A robot's wrist swings between the two ears of a fork. A reducer carries one side; this stub shaft carries the other and lets the cables in.

Datum: side face of the wrist body; positive outward; mm.
- Wrist body: opening 58 across; six M4 threads, 12 deep, on a circle of 68, first at 30°.
- Ball bearing: 80 × 100 × 10, from 6 to 16. It is pressed on before the shaft enters the fork from outside, and its inner ring must be held on its outer side.
- Cables: a motor plug of 22 × 20 must pass through the middle after assembly.
- Cable clip: one M5 screw in the outer end, at radius 26, 110°.
- Side load: up to 2.2 kN.
- Runs dry; ±135° of swing.
- 300 a year.

The bearing has to run true to the wrist body, so pilot, bearing seat and bore are turned in one chucking from 6061. The load of 2.2 kN is small for an 80 mm shaft, and aluminium keeps the wrist light.

A pilot of 57.98 mm, 4 mm long, enters the body's opening. The seat is 80.02 mm, a light press for the inner ring, and an 86 mm collar from 16 to 20 stops the ring on its outer side.

The plug measures 30 mm over its corners. A 40 mm bore passes it with 5 mm to spare at each corner, and still leaves 3.5 mm of metal beside the clip's M5 thread.

Six M4 screws go through the full length. Their heads are sunk 6 mm into the outer end, so nothing stands in the way of the moving cables, and 2 mm of wall remains between them and the bearing's seat.

The model, in FreeCAD:

```python
"""Trunnion."""

import math
import FreeCAD as App
import Part
from FreeCAD import Vector

EDGE = 0.5  # lead-in chamfer
FIT = 0.02  # play of a pilot in its H7 bore
PITCH = {3: 0.5, 4: 0.7, 5: 0.8, 6: 1, 8: 1.25, 10: 1.5, 12: 1.75, 16: 2, 20: 2.5}
TAP_DRILL = {3: 2.5, 4: 3.3, 5: 4.2, 6: 5, 8: 6.8, 10: 8.5, 12: 10.2, 16: 14, 20: 17.5}
CLEARANCE = {3: 3.4, 4: 4.5, 5: 5.5, 6: 6.6, 8: 9, 10: 11, 12: 13.5, 16: 18}


def polar(r, angle, centre=(0, 0)):
    return (centre[0] + r * math.cos(math.radians(angle)), centre[1] + r * math.sin(math.radians(angle)))


def ring(pcd, count, start=0, centre=(0, 0)):
    return tuple(polar(pcd / 2, start + k * 360 / count, centre) for k in range(count))


BEARING_5 = (80, 100, 10)
BEARING_5_SEAT = -52
WRIST_SIDE = 46
WRIST_OPENING = 58
TRUNNION_SCREWS, TRUNNION_BORE, TRUNNION_COLLAR, TRUNNION_PILOT_L = ring(68, 6, 30), 40, (86, 4), 4
TRUNNION_L = -BEARING_5_SEAT + BEARING_5[2] - WRIST_SIDE  # from the wrist body's side to the collar that the bearing is pressed against
TRUNNION_TOP = TRUNNION_L + TRUNNION_COLLAR[1]
COIL_START = 250
WRIST_CLIP = polar(26, -COIL_START)  # the trunnion's frame is upside down on the wrist body


def rod(d, low, high, at=(0, 0)):
    """A cylinder along Z."""
    return Part.makeCylinder(d / 2, high - low, Vector(at[0], at[1], low))


def spun(points):
    """A solid of revolution about Z from corners (radius, level)."""
    corners = [Vector(r, 0, z) for r, z in points]
    face = Part.Face(Part.makePolygon(corners + corners[:1]))
    return face.revolve(Vector(0, 0, 0), Vector(0, 0, 1), 360)


pilot_r = (WRIST_OPENING - FIT) / 2
seat_r = (BEARING_5[0] + 0.02) / 2
collar_r = TRUNNION_COLLAR[0] / 2
bore_r = TRUNNION_BORE / 2

TRUNNION_SECTION = (
    (pilot_r - EDGE, -TRUNNION_PILOT_L),
    (pilot_r, -TRUNNION_PILOT_L + EDGE),
    (pilot_r, 0),
    (seat_r - EDGE, 0),
    (seat_r, EDGE),
    (seat_r, TRUNNION_L),
    (collar_r - EDGE, TRUNNION_L),
    (collar_r, TRUNNION_L + EDGE),
    (collar_r, TRUNNION_TOP - EDGE),
    (collar_r - EDGE, TRUNNION_TOP),
    (bore_r + EDGE, TRUNNION_TOP),
    (bore_r, TRUNNION_TOP - EDGE),
    (bore_r, -TRUNNION_PILOT_L + EDGE),
    (bore_r + EDGE, -TRUNNION_PILOT_L),
)

part = spun(TRUNNION_SECTION)

# screws: M4 clearance holes, counterbored
for point in TRUNNION_SCREWS:
    part = part.cut(rod(CLEARANCE[4], -0.5, TRUNNION_TOP + 0.5, point))
    part = part.cut(rod(8, TRUNNION_TOP - 6, TRUNNION_TOP + 0.5, point))

# clip: M5, tapped 8 deep
part = part.cut(rod(5, TRUNNION_TOP - 8, TRUNNION_TOP + 0.5, WRIST_CLIP))
part = part.cut(rod(TAP_DRILL[5], TRUNNION_TOP - 8 - 3 * PITCH[5], TRUNNION_TOP + 0.5, WRIST_CLIP))

result = part
Part.show(result)
```
